What holds the braid of a 4.0 mm shielded cable to the connector is this sleeve. It must bear a cable pull of 80 N at up to 105 °C and make a lasting electrical joint.

Take the rear end of the ferrule's stem as zero, plus towards the cable. The stem is knurled brass, 3.3 mm outside with a 0.25 mm wall, and the braid, 0.15 mm thick, lies on it from −3.4 mm. The jacket is cut back to +0.4 mm.

Ahead of −3.8 mm a housing finger needs the room; from there to −2.5 mm its underside stays at least 2.1 mm above the axis. Behind +2.5 mm the lips of a seal grip the jacket, and just ahead of them there is a clear diameter of 4.8 mm. Other parts with a 6.0 mm opening are later threaded over the sleeve.

The sleeve goes on to the cable before the ferrule does, so it has to pass the jacket. Plan for 2,000,000 a year.

Seamless brass tube, 4.9 mm outside with a 0.35 mm wall, has a 4.2 mm bore that slides over the jacket. It only has to be cut to 5.7 mm, deburred and tinned; the crimp dies give it the rest of its shape.

Over the stem it is closed to a hexagon, 4.11 mm over flats, with a 3.5 mm bore. That leaves 0.1 mm for the 0.15 mm braid, which is flattened by a third into the knurl. I estimate that this holds 110 N; a pull test must confirm it.

Behind the stem the sleeve is crimped round, to a 3.8 mm bore on the 4.0 mm jacket, so the jacket is held too. There it is about 4.6 mm outside and fits ahead of the seal's lips. The hexagon's corners measure 4.75 mm, well inside the 6.0 mm openings. The dies must set a flat towards the housing finger: a flat lies 2.05 mm from the axis and clears the finger's 2.1 mm, but a corner would reach 2.37 mm.

The part in CadQuery (millimetres):

```python
"""Crimp sleeve, drawn as crimped.

x runs along the axis towards the cable, and z points up. The brief's zero, the rear end of the ferrule's stem, is at x = 27.0.
"""

from math import cos, pi, radians, sqrt
import cadquery as cq

STEM_END = 27.0
CRIMP_X, CRIMP_END, CRIMP_D, CRIMP_T, GRIP_X, GRIP_D = 23.6, 29.3, 4.9, 0.35, 27.4, 3.8
BRAID_GRIP_D = 3.5  # the hexagon's bore, which flattens the braid into the stem's knurl


def across(x):
    """The workplane square to the axis at x: its own x is y, its own y is z."""
    return cq.Workplane("YZ", origin=(x, 0, 0))


def turned(*corners):
    """A solid of revolution about x, from corners (x, r)."""
    return cq.Workplane("XY").polyline(corners).close().revolve(360, (0, 0, 0), (1, 0, 0))


metal, braid_r, grip_r = pi * (CRIMP_D - CRIMP_T) * CRIMP_T, BRAID_GRIP_D / 2, GRIP_D / 2
hexagon_r = sqrt((metal + pi * braid_r ** 2) / (3 * cos(radians(30))))
sleeve = (
    across(CRIMP_X)
    .polygon(6, 2 * hexagon_r)
    .extrude(STEM_END - CRIMP_X)
    .union(across(STEM_END).circle(sqrt(metal / pi + grip_r ** 2)).extrude(CRIMP_END - STEM_END))
    .cut(turned((CRIMP_X, 0), (CRIMP_X, braid_r), (STEM_END, braid_r), (GRIP_X, grip_r), (CRIMP_END, grip_r), (CRIMP_END, 0)))
)

result = sleeve
```
